A platform with two 10 t loads shifts sideways on flanged rollers. The rail that they run on is to be designed; four are built a year. Positions count from the middle of its seat, heights from the seat's top.

- Seat: steel bar 40 mm wide, with nine M12 threads, 30 mm deep, at a pitch of 310 mm.
- Levelling shims, 140 mm long and 1 to 11 mm thick (6 mm nominal), lie at each screw.
- Running surface: 56 mm high.
- Rollers: 200 mm in diameter, 80 mm between flanges, up to 50 kN each. They run out to 1,155 mm on either side and need side play.
- Anti-lift hooks, 20 mm thick, reach in to 26 mm from the centreline and must catch under the rail. Their outermost position is centred at 1,300 mm.
- End stops begin at 1,340 mm.
- Scale falls on it, and nothing may stand up in the rollers' way.

A plain bar of bright C45, 70 × 50 mm, is straight and smooth enough to use as bought. It is only sawn, drilled and oiled.

Its width of 70 mm leaves the flanges 5 mm on each side. It also overhangs the 40 mm seat by 15 mm, so the hooks catch 9 mm of it. The height of 50 mm fills the space above the nominal shim.

Between shims the bar is free over 170 mm. A 50 kN roller there gives at most 2.1 kN m, or 73 MPa. The contact pressure under a 200 mm roller is about 510 MPa, and 650 MPa where it crosses a screw head, which is why I choose C45 over ordinary structural steel.

The length of 2,630 mm keeps the outer hook on the rail at the end of its travel, with 5 mm to spare, and stays 25 mm short of the stops. Nine countersunk M12 screws leave the running surface clear. The edges of the sawn ends are broken.

The part in build123d (millimetres):

```python
"""Cross rail. x runs along it; the origin is the centre of the bar, 31 mm above the seat's top on the nominal shim."""

from build123d import *

DOWN = (0, 0, -1)
CLEARANCE = {6: 6.6, 8: 9, 10: 11, 12: 13.5, 16: 17.5, 24: 26}
SINK = {12: 26.9, 16: 33.6}  # heads of ISO 10642
EDGE_BREAK, LONG_RIM = 0.5, 600  # ground at 45 degrees on the sawn ends; openings there would need a rim over LONG_RIM, and this bar has none
CROSS_RAIL_W = 70
CROSS_RAIL_H = 50
CROSS_RAIL_L = 2630
CROSS_RAIL_SCREWS = [k * 310 for k in range(-4, 5)]


def rod(d, length, starts, way, mode=Mode.ADD):
    with Locations(*[Plane(p, z_dir=way).location for p in starts]):
        Cylinder(d / 2, length, align=(Align.CENTER, Align.CENTER, Align.MIN), mode=mode)


def drill(d, depth, starts, way):
    rod(d, depth, starts, way, Mode.SUBTRACT)


def countersink(d, depth, starts, way):
    drill(CLEARANCE[d], depth, starts, way)
    with Locations(*[Plane(p, z_dir=way).location for p in starts]):
        Cone(SINK[d] / 2, 0, SINK[d] / 2, align=(Align.CENTER, Align.CENTER, Align.MIN), mode=Mode.SUBTRACT)


def long_rims(face, over):
    return [face.outer_wire(), *[rim for rim in face.inner_wires() if rim.length > over]]


def break_edges(across, over=LONG_RIM):
    """Chamfers the two outermost faces along that axis: their outline, and the openings whose rim is over that length."""
    flats = faces().filter_by(across).sort_by(across)
    chamfer([edge for face in (flats[0], flats[-1]) for rim in long_rims(face, over) for edge in rim.edges()], EDGE_BREAK)


with BuildPart() as p:
    Box(CROSS_RAIL_L, CROSS_RAIL_W, CROSS_RAIL_H)
    countersink(12, CROSS_RAIL_H, [(x, 0, CROSS_RAIL_H / 2) for x in CROSS_RAIL_SCREWS], DOWN)
    break_edges(Axis.X)

result = p.part
```
